Raising the hind leg of a model locust takes a worm wheel fixed on a hollow aluminium axle of 1.18 mm, whose end has a flat 0.45 mm from the axis and 0.8 mm long, with a shoulder behind it. The aluminium worm has a pitch diameter of 1.4 mm, an outside of 2.0 mm, a core of 0.65 mm and a lead of 0.94 mm, right-hand; its axis is 2.29 mm from the wheel's, and the reduction is 10:1. The wheel passes 1.05 N mm rated and 2.1 N mm peak over about 105 degrees of travel, must not slip on the axle, and is needed 80 times a year.

At this size a key or screw is out of reach, so the axle's own flat carries the torque. The wheel has a D-shaped bore, 1.15 mm across with its flat 0.435 mm from the axis. It presses on with 0.03 mm of interference until it meets the shoulder.

Acetal gives enough for that press fit and runs well on the aluminium worm. The blank is turned and drilled small, the D is broached, and ten teeth are hobbed on an arbor.

Module 0.3 matches the worm's lead. Shifting the teeth outward suits the 2.29 mm centre distance and makes the wheel 3.78 mm across, with 0.075 mm left to the worm's core. At peak torque the teeth carry 2.1 / 1.5 = 1.4 N. The rim between bore and tooth roots is 0.64 mm, and the wheel is 1.0 mm wide.

The model, in CadQuery:

```python
"""Hip wheel. Its bore has a flat on +x."""

import math
import cadquery as cq

MODULE, TEETH, TOOTH_SHIFT, PRESSURE_ANGLE, BACKLASH, WHEEL_WIDTH = 0.3, 10, 0.3, 20, 0.02, 1.0
WORM_PITCH_D = 1.4
WORM_LEAD = math.pi * MODULE
LEAD_ANGLE = math.degrees(math.atan(MODULE / WORM_PITCH_D))
WHEEL_D = MODULE * (TEETH + 2 + 2 * TOOTH_SHIFT)
AXLE_D = 1.18
AXLE_PRESS = 0.03
AXLE_FLAT = 0.45


def polar(r, degrees):
    return r * math.cos(math.radians(degrees)), r * math.sin(math.radians(degrees))


def worm_wheel():
    """About z, with a tooth on +x in its middle plane; the teeth slant by the worm's lead angle."""
    pitch, pressure = MODULE * TEETH / 2, math.radians(PRESSURE_ANGLE)
    base, tip = pitch * math.cos(pressure), WHEEL_D / 2
    root, thick = tip - 2.25 * MODULE, WORM_LEAD / 2 + 2 * TOOTH_SHIFT * MODULE * math.tan(pressure) - BACKLASH
    twist = math.degrees(WHEEL_WIDTH * math.tan(math.radians(LEAD_ANGLE)) / pitch)
    middle = (base + tip) / 2

    def flank(r, tooth, way):
        roll = math.acos(min(base / r, 1))
        return polar(r, tooth * 360 / TEETH - twist / 2 + way * math.degrees(thick / 2 / pitch + math.tan(pressure) - pressure - math.tan(roll) + roll))

    teeth = cq.Workplane("XY").workplane(offset=-WHEEL_WIDTH / 2).moveTo(*flank(root, 0, -1))
    for k in range(TEETH):
        teeth = (
            teeth.lineTo(*flank(base, k, -1))
            .threePointArc(flank(middle, k, -1), flank(tip, k, -1))
            .lineTo(*flank(tip, k, 1))
            .threePointArc(flank(middle, k, 1), flank(base, k, 1))
            .lineTo(*flank(root, k, 1))
            .lineTo(*flank(root, k + 1, -1))
        )
    return teeth.close().twistExtrude(WHEEL_WIDTH, twist)


bore_r = (AXLE_D - AXLE_PRESS) / 2
flat_x = AXLE_FLAT - AXLE_PRESS / 2
flat_y = math.sqrt(bore_r**2 - flat_x**2)
bore = (
    cq.Workplane("XY")
    .moveTo(flat_x, flat_y)
    .threePointArc((-bore_r, 0), (flat_x, -flat_y))
    .close()
    .extrude(WHEEL_WIDTH, both=True)
)

result = worm_wheel().cut(bore)
```
